In a robot's shoulder, a servo drives the arm shaft through a toothed belt. This part carries the servo and lets the fitter tension the belt.

Datum: the shaft's axis at the face of its bearing block, with x up and y across.
- Block: M5 threads at x = -38 and -50, y = ±11.
- The servo's axis is at x = -73.3 when the belt is tight. Fitting the belt needs 3 mm of travel toward the shaft; tensioning needs 1 mm away from it.
- Servo: M2.5 threads 14 and 32 mm below its axis, at y = ±11. A 25 mm pulley hub turns through the plate.
- An outer support for the pulley stands on four M4 studs, 0 and 24 mm below the servo's axis, at y = ±25 and ±21.
- The belt runs 18 mm from the block's face. It is set to 160 N with a spring balance and pulls with up to 267 N.
- The clamping screws must be reachable with the belt on.
- 40 a year.

Everything here lies in one plane, so a flat plate is enough, cut by laser and then drilled and tapped. I take 4 mm S235, which gives the M4 studs a steel thread.

Two slots, 5.5 mm wide, each take two of the clamping screws. They allow 3.5 mm toward the shaft and 1.5 mm away. At y = ±11 the screws lie between the belt's two runs, where a key reaches them.

The belt pulls 16 mm off the plate's middle plane: 267 x 16 = 4.3 N m. The weakest section, beside the hub hole and two stud threads, still has about 26 mm of width. If it took the whole moment, it would see about 61 MPa, against a yield of 235.

A 26.5 mm hole clears the turning hub. At the lower end, a 7 mm eye takes the hook of the spring balance, so the plate is drawn straight away from the shaft. The outline narrows toward that end. Zinc protects the steel.

The part in FreeCAD (millimetres):

```python
"""Pitch plate. Carries the pitch servo and its bridge. A spring balance in the eye draws the belt to 160 N; the clamp screws are reached between its two spans."""

import math
import FreeCAD as App
import Part
from FreeCAD import Vector

PITCH_T = 4
CLAMP_XS, CLAMP_Y, TAKE_UP = (-38, -50), 11, (3.5, 1.5)  # the pitch plate's screws, and its travel toward and away from the shaft
BRIDGE_POSTS = ((0, -25), (0, 25), (-24, -21), (-24, 21))
BELT_PITCH = 5
BELT_TEETH = 60
PULLEY_TEETH = (40, 20)
HORN_HUB_D = 25
JOINT = dict(rows=(-14, -32), across=11)
CLEAR = {2: 2.3, 2.2: 2.5, 2.5: 2.9, 2.9: 3.3, 3: 3.4, 4: 4.5, 5: 5.5, 6: 6.6}


def hole(places, d, low, high):
    """A cylinder at each place, from low to high along its z."""
    return [Part.makeCylinder(d / 2, high - low, place + Vector(0, 0, low)) for place in places]


def slot(x0, x1, y, d, height):
    """An upright slot between the end centres x0 < x1."""
    r = d / 2
    a, b = Vector(x0, y - r, 0), Vector(x1, y - r, 0)
    c, e = Vector(x1, y + r, 0), Vector(x0, y + r, 0)
    edges = [
        Part.LineSegment(a, b).toShape(),
        Part.Arc(b, Vector(x1 + r, y, 0), c).toShape(),
        Part.LineSegment(c, e).toShape(),
        Part.Arc(e, Vector(x0 - r, y, 0), a).toShape(),
    ]
    return Part.Face(Part.Wire(edges)).extrude(Vector(0, 0, height))


PULLEY_R = [teeth * BELT_PITCH / 2 / math.pi for teeth in PULLEY_TEETH]
BELT_SPAN = 73
for _ in range(8):
    BELT_SLANT = math.asin((PULLEY_R[0] - PULLEY_R[1]) / BELT_SPAN)
    BELT_SPAN = (BELT_TEETH * BELT_PITCH - PULLEY_R[0] * (math.pi + 2 * BELT_SLANT) - PULLEY_R[1] * (math.pi - 2 * BELT_SLANT)) / 2 / math.cos(BELT_SLANT)


def case_screws(servo, z, rows=(0, 1)):
    return [Vector(servo["rows"][k], y * servo["across"], z) for k in rows for y in (-1, 1)]


SERVO_AXIS = Vector(-BELT_SPAN, 0, 0)
BRIDGE_FEET = [SERVO_AXIS + Vector(x, y, 0) for x, y in BRIDGE_POSTS]

half = [(CLAMP_XS[0] + 7.5, 19), (-BELT_SPAN + 5, 31), (-BELT_SPAN - 29, 27), (-BELT_SPAN - 50, 7)]
points = [Vector(x, y, 0) for x, y in half + [(x, -y) for x, y in half[::-1]]]
outline = Part.Face(Part.makePolygon(points + points[:1]))
plate = outline.extrude(Vector(0, 0, PITCH_T))
corners = [e for e in plate.Edges if e.BoundBox.ZLength > PITCH_T / 2]
plate = plate.makeFillet(4, corners)

cuts = [slot(CLAMP_XS[1] - TAKE_UP[0], CLAMP_XS[0] + TAKE_UP[1], s * CLAMP_Y, CLEAR[5], PITCH_T) for s in (-1, 1)]
cuts += hole([SERVO_AXIS], HORN_HUB_D + 1.5, 0, PITCH_T)
cuts += hole([SERVO_AXIS + p for p in case_screws(JOINT, 0)], CLEAR[2.5], 0, PITCH_T)
cuts += hole(BRIDGE_FEET, 4, 0, PITCH_T)
cuts += hole([SERVO_AXIS + Vector(-42, 0, 0)], 7, 0, PITCH_T)  # the eye

result = plate.cut(cuts)
Part.show(result)
```
